- Barrel for the strongest lens of a toy microscope. It also serves as a finger grip for changing power.
- Datum: the shoulder that seats under the turret; depths down the optical axis, mm.
- Turret: socket 9.46 across and about 1.8 deep above the shoulder, on a flat 11.7 across. The barrel is glued in.
- Lens: 6.6 across, rim 1.2 thick, domed 0.47 on both faces. The rim's underside must lie at depth 19.5, centred within 0.1.
- An aperture ring, 6.82 across and 2.5 high, is pressed in from above and holds the lens down. Its size varies by ±0.04.
- Below: at the lowest setting a glass slide lies at depth 23.2. Leave at least 2 mm.
- Stray light inside spoils the image.
- 200,000 a year; no adjustment in assembly.

Lens height and centring come straight from the mould: one core forms both the bore and the shoulder under the lens. The material is black ABS, to keep stray light down.

The barrel is 21 mm long, so its tip ends 1.5 mm below the lens's rim and 2.2 mm above the slide. The opening narrows to 3.4 mm under the lens, with a recess that clears the lower dome.

The bore is 6.72 mm where lens and ring sit. That gives the lens 0.06 mm of play each side and the ring 0.1 mm of interference. With ±0.04 on both pieces the ring is always 0.02 to 0.18 mm tight. Above the ring the bore steps out by 0.1 mm on the radius, so the ring drops freely until the last stretch.

Outside, a collar 11.6 mm across and 5 mm high has 18 flutes for grip. The 9.4 mm spigot above it enters the turret with 0.06 mm of play on the diameter, and glue holds it there.

The part in CadQuery (millimetres):

```python
"""Long objective."""

from math import radians, tan
import cadquery as cq

DRAFT = 0.75  # walls that look straight lean by this much
SLOPE = tan(radians(DRAFT))
SOCKET_D = 9.4
OBJECTIVES = {"Short": (12.5, 12.2), "Middle": (18, 8), "Long": (21, 5.4)}  # barrel length; lens radius for 100x, 170x and 260x in all
RING_D, RING_H, FLUTES, FLUTE_R, BARREL_D, TIP_T, SPIGOT_H = 11.6, 5, 18, 0.65, 9.8, 1.5, 1.8
LENS_D = 6.6
LENS_T = 1.2
LENS_PLAY = 0.12
APERTURE_H = 2.5

length = OBJECTIVES["Long"][0]

bore, seat = (LENS_D + LENS_PLAY) / 2, TIP_T + LENS_T + APERTURE_H - length

body = (
    cq.Workplane("XZ")
    .polyline([
        (bore, seat),
        (bore + 0.1, seat + 0.5),
        (bore + 0.1 + (SPIGOT_H - seat) * SLOPE, SPIGOT_H),
        (SOCKET_D / 2 - 0.03, SPIGOT_H),
        (SOCKET_D / 2, 0),
        (RING_D / 2, 0),
        (RING_D / 2 - RING_H * SLOPE, -RING_H),
        (BARREL_D / 2, -RING_H),
        (BARREL_D / 2 - (length - RING_H) * SLOPE, -length),
        (2, -length),
        (1.7, 1 - length),
        (2.6, TIP_T - length),
        (bore, TIP_T - length),
    ])
    .close()
    .revolve(360, (0, 0, 0), (0, 1, 0))
)

# lower rim of the ring, then the rim of the tip
body = body.edges(cq.selectors.RadiusNthSelector(-2)).fillet(0.4)
body = body.faces("<Z").edges(cq.selectors.RadiusNthSelector(-1)).fillet(1)

flutes = (
    cq.Workplane("XY")
    .workplane(offset=-RING_H)
    .polarArray(RING_D / 2 + 0.1, 0, 360, FLUTES)
    .circle(FLUTE_R)
    .extrude(RING_H - 0.8, taper=DRAFT)
)

result = body.cut(flutes)
```
